- Guides a braided polyethylene tendon, 0.8 mm thick, where it enters or leaves a part of an artificial hand and changes direction.
- The tendon pulls up to 116 N, slides with every grip, and leaves up to 48 degrees off the hole's axis. It must not bend tighter than a 4 mm radius.
- Four sit in a 2 mm aluminium wall with 2.00 mm holes. A moving nut stops 0.3 mm behind that wall.
- Eight sit in printed resin, in 2.1 mm holes with a 4.3 mm counterbore, 3.5 mm deep, for anything wider. Nothing may be pressed into the resin.
- One design for both places.
- 2,400 a year; splashes and sweat reach some of them.

The tendon rubs here under load, so the eyelet is phosphor bronze: turned, flared with a radius cutter and polished.

The 1.1 mm bore opens along a 4 mm radius over a 3 mm long head. At the mouth the flare has turned through asin(3/4) = 49 degrees, so a tendon leaving at 48 degrees never touches the rim. The mouth is 3.8 mm wide, which leaves a thin rim in a 4.2 mm head that fits the counterbore.

In the resin the tendon's way out is not yet clear. The counterbore is 3.5 mm deep, so 0.5 mm of resin stands before the mouth. At 48 degrees the tendon's outer side is 2.46 mm off the axis there, and the resin's edge is at 2.15 mm: the tendon would bend over that edge. The segments' designer is therefore asked to cut the resin back 0.5 mm before they are made. That leaves the counterbore 3 mm deep and its edge level with the mouth, where the tendon is only 1.9 mm off the axis. The eyelet's seat stays where it is, and the eyelet is drawn to suit.

A bent tendon pushes the head against its seat: 116 N x (1 - cos 48) = 38 N. The shoulder takes this. The sideways pull goes into the hole's wall through the shank, and in the resin through the head as well.

The shank is 2.015 mm across. That is a light press in the aluminium and a bonding fit in the resin. It is 2 mm long and ends flush with the wall, clear of the nut.

The model, in CadQuery:

```python
"""Tendon eyelet. The tendon bends in its flared head; z = 0 is the shoulder."""

import math
import cadquery as cq

FIT = 0.03  # the shank is half of this over the 2.00 mm hole that it is pressed into
BEND_R = 4
EYELET_D = 2
EYELET_L = 2
EYELET_BORE = 1.1
EYELET_HEAD_D = 4.2
EYELET_HEAD_T = 3

bore, shank, head = EYELET_BORE / 2, (EYELET_D + FIT / 2) / 2, EYELET_HEAD_D / 2
mouth = bore + BEND_R - math.sqrt(BEND_R**2 - EYELET_HEAD_T**2)  # the flare's radius at the top

eyelet = (
    cq.Workplane("XZ")
    .moveTo(bore, -EYELET_L)
    .lineTo(bore, 0)
    .tangentArcPoint((mouth, EYELET_HEAD_T), relative=False)
    .lineTo(head, EYELET_HEAD_T)
    .lineTo(head, 0)
    .lineTo(shank, 0)
    .lineTo(shank, -EYELET_L)
    .close()
    .revolve(360, (0, 0, 0), (0, 1, 0))
)

result = eyelet
```
